- Where the encoder lead leaves a servo motor, this part keeps splashed coolant out and takes the lead's pull. One a motor, 20,000 a year.
- Datum: the flat pad under the outlet, z = 0 upward; x is the way the lead leaves, from the outlet's middle.
- Pad: 10 mm hole at x = -5, through which a 3.6 mm bundle of thin cores comes up. The wall is round inside, so the hole is 4.5 mm deep in front and 5 mm at its sides.
- Lead: 6.5 mm sheath along x at z = 6. A crimped ring, 8.5 mm across, ends at x = 2.
- Metal cap, 25 mm long: underside 0.8 mm above the pad, standing on rails from y = ±7.8 outward, with its screws in the rails. Its cavity is 11.6 mm wide and 11 mm high and ends at x = 4. From there an arched opening, 4.8 mm in radius at the lead's height, leads out through a front face that slopes back from x = 12.5 at the underside to x = 4.5 at the top, z = 13.

Water can enter under the cap or along the lead. One pressed piece of NBR closes both paths, with no joint between them.

The base is a sheet 1 mm thick, squeezed to 0.8 mm when the cap's rails meet the pad. It is 15.2 mm wide, so it lies between the rails with 0.2 mm to spare, and the screws stay outside the sealed area.

Round the lead stands a grommet, 0.2 mm larger a side than the cap's arch. Its hole is 6.1 mm for the 6.5 mm sheath, so the cap presses it tight. A flange from x = 2.8 to 4 fills the cavity behind the arch. When the lead is pulled, the crimped ring bears on a steel plate, the plate on this flange and the flange on the cap. Without the plate, a hard pull could draw ring and grommet out together: the ring is smaller than the arch, 8.5 mm against 9.6 mm, and the flange laps the cap by only 0.7 mm at each side and 0.2 mm at the top. The plate is asked of the lead's designer, to go on the lead in front of the ring: 0.8 mm thick, 10.2 mm wide and 9.6 mm high, with corners rounded to 1 mm and a 6.7 mm hole for the lead, its centre 5 mm above the lower edge. It fills the space from x = 2 to 2.8, and its upper corners can't pass the arch.

Below the sheet a bush, 6 mm long with a 7.6 mm bore, lines the pad's hole. It locates the seal and keeps the thin cores off the metal edge. The hole is up to 5 mm deep, so the bush stands at least 1 mm out of it; one of 4.5 mm would end up to 0.5 mm short of the hole's inner edge.

CAD program (FreeCAD, mm):

```python
"""Encoder outlet seal."""

import math
import FreeCAD as App
import Part
from FreeCAD import Vector

CORE_DRAFT = 3
ROOT_R = 0.6
PAD_HOLE = 10
PAD_BUSH = (7.6, 6)  # bore and length of the seal's bush, which stands out of that hole's inner edge
GASKET_T, GASKET_SET = 1, 0.8  # free and squeezed
GASKET_UNDERSIDE = (GASKET_SET - GASKET_T) / 2
CAP_DRAFT = 2
ENCODER_CAP = (25, 30, 13)
ENCODER_CAP_SLOPE = 8
ENCODER_CAP_RAIL = 7.8  # from the middle to the two rails that it stands on
ENCODER_CAP_ROOM = (-11.3, 4, 11.6)  # from x, to x, width
ENCODER_GROMMET = (2, 6, 4.8)  # from x, height of the cable, radius
LEAD_PLATE_T = 0.8  # steel plate between the lead's ring, which ends at that x, and the flange
PAD_HOLE_X = -5
ENCODER_LEAD_D = 6.5
SQUEEZE = 0.2  # a side: of the grommet in the cap's arch, and of its hole on the lead
GASKET_GAP = 0.2  # beside the cap's rails


def slope(degrees):
    return math.tan(math.radians(degrees))


def rounded_rectangle(x, z, length, width, radius):
    """A wire at height z, centred on (x, 0)."""
    a, b = length / 2 - radius, width / 2 - radius
    up = Vector(0, 0, 1)
    return Part.Wire([
        Part.makeLine(Vector(x - a, -b - radius, z), Vector(x + a, -b - radius, z)),
        Part.makeCircle(radius, Vector(x + a, -b, z), up, 270, 360),
        Part.makeLine(Vector(x + a + radius, -b, z), Vector(x + a + radius, b, z)),
        Part.makeCircle(radius, Vector(x + a, b, z), up, 0, 90),
        Part.makeLine(Vector(x + a, b + radius, z), Vector(x - a, b + radius, z)),
        Part.makeCircle(radius, Vector(x - a, b, z), up, 90, 180),
        Part.makeLine(Vector(x - a - radius, b, z), Vector(x - a - radius, -b, z)),
        Part.makeCircle(radius, Vector(x - a, -b, z), up, 180, 270),
    ])


def arch(x, height, radius, length):
    """A round-topped opening with drafted sides that stands on z = 0."""
    foot, top = radius + height * slope(CORE_DRAFT), height + radius
    head = foot - top * slope(CORE_DRAFT)
    points = [Vector(x, -foot, 0), Vector(x, foot, 0), Vector(x, head, top), Vector(x, -head, top)]
    solid = Part.Face(Part.makePolygon(points + points[:1])).extrude(Vector(length, 0, 0))
    shoulders = [e for e in solid.Edges if e.CenterOfMass.z > top - 0.01 and abs(e.CenterOfMass.y) > head - 0.01]
    return solid.makeFillet(radius - 0.2, shoulders)


def encoder_cap_side():
    length, width, height = ENCODER_CAP
    y = -width / 2
    points = [
        Vector(-length / 2, y, GASKET_SET),
        Vector(length / 2, y, GASKET_SET),
        Vector(length / 2 - ENCODER_CAP_SLOPE, y, height),
        Vector(-length / 2 + height * slope(CAP_DRAFT), y, height),
    ]
    return Part.Face(Part.makePolygon(points + points[:1])).extrude(Vector(0, width, 0))


def encoder_cap_room():
    rear, front, width = ENCODER_CAP_ROOM
    _, axis, radius = ENCODER_GROMMET
    middle, top = (rear + front) / 2, axis + radius + SQUEEZE
    inset = (top - GASKET_SET) * slope(CORE_DRAFT)
    room = Part.makeLoft([
        rounded_rectangle(middle, GASKET_SET, front - rear, width, 1.5),
        rounded_rectangle(middle, top, front - rear - 2 * inset, width - 2 * inset, 1.5 - inset),
    ], True, True)
    return room.makeFillet(ROOT_R, [e for e in room.Edges if e.CenterOfMass.z > top - 0.01])


length, width, height = ENCODER_CAP
start, axis, radius = ENCODER_GROMMET

# a flange, which takes the lead's pull to the cap
seal = encoder_cap_room().common(Part.makeBox(length, width, height, Vector(start + LEAD_PLATE_T, -width / 2, 0)))
seal = seal.fuse(arch(start + 1, axis, radius + SQUEEZE, length))
seal = seal.common(encoder_cap_side())

gasket = Part.Face(rounded_rectangle(0, GASKET_UNDERSIDE, length, 2 * (ENCODER_CAP_RAIL - GASKET_GAP), 0.5))
gasket = gasket.extrude(Vector(0, 0, GASKET_T))
bush_end = Vector(PAD_HOLE_X, 0, GASKET_UNDERSIDE - PAD_BUSH[1])
bush = Part.makeCone(PAD_HOLE / 2 - 0.15, PAD_HOLE / 2, PAD_BUSH[1], bush_end)
seal = seal.multiFuse([gasket, bush])

seal = seal.cut(Part.makeCylinder(PAD_BUSH[0] / 2, 2 * PAD_BUSH[1], bush_end))
seal = seal.cut(Part.makeCylinder(ENCODER_LEAD_D / 2 - SQUEEZE, length, Vector(0, 0, axis), Vector(1, 0, 0)))

result = seal.removeSplitter()
Part.show(result)
```
